- Seals the service lid under a robot arm's base.
- Datum: centre of the base's opening, Ø184, whose sealing face reaches out to Ø213.
- The lid is a flat aluminium disc, Ø210 and 2 mm thick, held by six M4 screws on Ø197, one every 60°. Their tapped holes run through into the base; thread locker seals them.
- The sealing face lies 5.5 mm above the stand. Lid and screw heads take 4.2 mm of that.
- Coolant, oil and swarf from outside; IP54.
- The lid is opened for service and closed again on the same seal.
- 300 a year.

Oil and coolant rule out natural rubber, so I take NBR, as a soft closed-cell sponge sheet. At most 1.3 mm is left for the seal; a 1 mm sheet squeezed by a fifth to 0.8 mm leaves the screw heads 0.5 mm off the stand.

The ring is Ø210 outside, like the lid, and Ø186 inside, so that it stays 1 mm back from the opening's edge. That gives a 12 mm band with the 4.5 mm screw holes near its middle: 3.25 mm of rubber is left inside each hole and 4.25 mm outside. It is one flat piece without a joint, cut by a plotter's knife, so no die is needed. A laser would char the edge, and its fumes from NBR contain hydrogen cyanide.

The sheet must be soft, because the screws stand 98.5 mm apart and the lid bends between them. Solid NBR of 60 Shore A takes at least 0.9 MPa for a squeeze of a fifth, or 11 N on each mm of the band, and far more where friction keeps so thin a band from spreading. Under 11 N per mm alone a 25 mm strip of the lid's rim, clamped at the screws, would bow 2.3 mm, and the seal would lie loose midway. Sponge that takes no more than 0.03 MPa gives 0.36 N per mm and a bow of 0.08 mm, so 0.12 mm of the 0.2 mm squeeze is left there. The screws go 0.3 of a turn past first touch and no further, since sponge doesn't stop them; the thread locker, put on afresh at each closing, holds them there.

The model, in CadQuery:

```python
"""Base gasket."""

import math
import cadquery as cq

GASKET = 1


def polar(r, angle):
    return r * math.cos(math.radians(angle)), r * math.sin(math.radians(angle))


CLEAR = {3: 3.4, 4: 4.5, 5: 5.5, 6: 6.6, 8: 9, 10: 11}

BASE_LID_R = 105
BASE_MOUTH_R = 92
BASE_LID_SCREWS = [polar(98.5, 60 * k) for k in range(6)]

result = (
    cq.Workplane("XY")
    .circle(BASE_LID_R)
    .circle(BASE_MOUTH_R + 1)
    .pushPoints(BASE_LID_SCREWS)
    .circle(CLEAR[4] / 2)
    .extrude(GASKET)
)
```
